Datum: the drive's centre, x across, y toward the plug, z = 0 on the base's bosses. All in mm.

- Carries the lower magnet of a disk drive's arm motor and closes its magnetic circuit.
- Magnet: arc about (3.8, 13.7), radius 15.5 to 30, 7° to 87°, 3.3 thick, two poles, about 0.6 T. The coil passes at z 6.3 and needs 0.4 of air.
- Upper yoke's legs stand on it: along x −9.2 (y 29.5 to 50.7) and y 4 (x 19.2 to 40.6).
- Locating pins, 2.5: (0.5, 42.9) and (36.2, 24.7).
- Stop pin, 2.5, put in afterwards: (36.5, 12.9).
- M2.5 studs: (29.3, 10.1) and (−2.8, 35.5).
- Latch pegs, 2.85: (25, 46) and (32, 41.5).
- Fixed neighbours: x −10.2, x 43.3, y 58; y 3.2 for x 19 to 33.5, beyond that y −3.
- Toward the pivot (3.8, 13.7): a post of the base with corners (9.3, 5.5), (18, 2), (17, 10.2) and (9.3, 8.3), up to z 3.6; a boss 6.4 across at (−0.5, 23.5), up to z 0.5; the flex bracket's edge from (−10.2, 29) to (−7, 26.5); the arm's hub, 11 across, which turns about the pivot from z 0.4 up.
- Clean air, no rust. 2,000,000 a year.

This is a flat plate that has to carry flux, so it is soft steel, DC01. One pole covers about 230 mm². At 0.6 T its flux crosses to the other pole through a section some 34 wide. At 2.5 thick that gives 1.6 T; at 2 thick it would be 2.0 T, close to saturation. The magnet on top still leaves 0.5 to the coil.

The outline follows the magnet and runs out under both legs of the upper yoke, so the flux has a direct way across. It is cut back round the pivot.

Only two holes locate the plate: 2.6 on the two pins. The studs have 2.9. So has the late stop pin, because the plate is already screwed down when that pin goes in, and the base alone must place it. The latch pegs get 3.0.

The plate is pierced, blanked and tumbled, and then nickel-plated against rust.

The part in CadQuery (millimetres):

```python
"""Lower yoke. Two pins locate it. The outer stop drops in once it is screwed down, and so has a clearance hole"""

from math import cos, radians, sin
import cadquery as cq

PIVOT = (3.8, 13.7)
DOWEL_HOLE = 2.6
YOKE_PIN = (36.2, 24.7)
YOKE_SCREWS = [(29.3, 10.1), (-2.8, 35.5)]
SCREW_HOLE = 2.9
ARM_ANGLE = 48.7
SWING = (-16, 12)
HIP = (5.5, 7.7)
FORK_FLANK = 21
YOKE_T = 2.5
YOKE_WEST = -9.2
YOKE_SOUTH = 4
YOKE_EAST = 40.6
YOKE_NORTH = 50.7
YOKE_LEG_X = 19.2
STOP_REACH = (24, 20.5)
STOP_D = 4.5
LATCH_PEGS = [(25, 46), (32, 41.5)]
LATCH_PEG_D = 3


def polar(r, angle, about=(0, 0)):
    return about[0] + r * cos(radians(angle)), about[1] + r * sin(radians(angle))


def swung(point, swing=0):
    """Where a point of the actuator lies in the drive."""
    x, y = point
    angle = ARM_ANGLE + swing
    return polar(y, angle + 90, polar(x, angle, PIVOT))


def on_prong(along, inward, side=1):
    """A point of the coil fork, measured from the hip along a prong's outer flank."""
    x, y = polar(inward, FORK_FLANK - 90, polar(along, FORK_FLANK, HIP))
    return x, side * y


def plate(corners, thickness, radius=0):
    """A polygonal plate with round corners; a third number is that corner's own radius."""
    body = cq.Workplane("XY").polyline([c[:2] for c in corners]).close().extrude(thickness)
    for x, y, *own in corners:
        corner = cq.selectors.NearestToPointSelector((x, y, thickness / 2))
        body = body.edges(corner).fillet(own[0] if own else radius)
    return body


STOPS = [swung(on_prong(reach, -STOP_D / 2, side), swing) for side, reach, swing in zip((-1, 1), STOP_REACH, SWING)]

yoke = plate([(YOKE_WEST, 29), (YOKE_WEST, YOKE_NORTH), (31, YOKE_NORTH, 5), (YOKE_EAST, 35, 5), (YOKE_EAST, 14, 5), (42.6, 10, 4), (39, -2, 2),
              (34.2, -2, 2), (34, YOKE_SOUTH), (YOKE_LEG_X, YOKE_SOUTH), (17.2, 12.5, 3), (16.8, 19.5, 3), (11, 21), (9.5, 28, 3), (2, 29, 5)],
             YOKE_T, 1.3)
for points, d in (([*YOKE_SCREWS, STOPS[0]], SCREW_HOLE), ([STOPS[1], YOKE_PIN], DOWEL_HOLE), (LATCH_PEGS, LATCH_PEG_D)):
    yoke = yoke.cut(cq.Workplane("XY").pushPoints(points).circle(d / 2).extrude(YOKE_T))

result = yoke
```
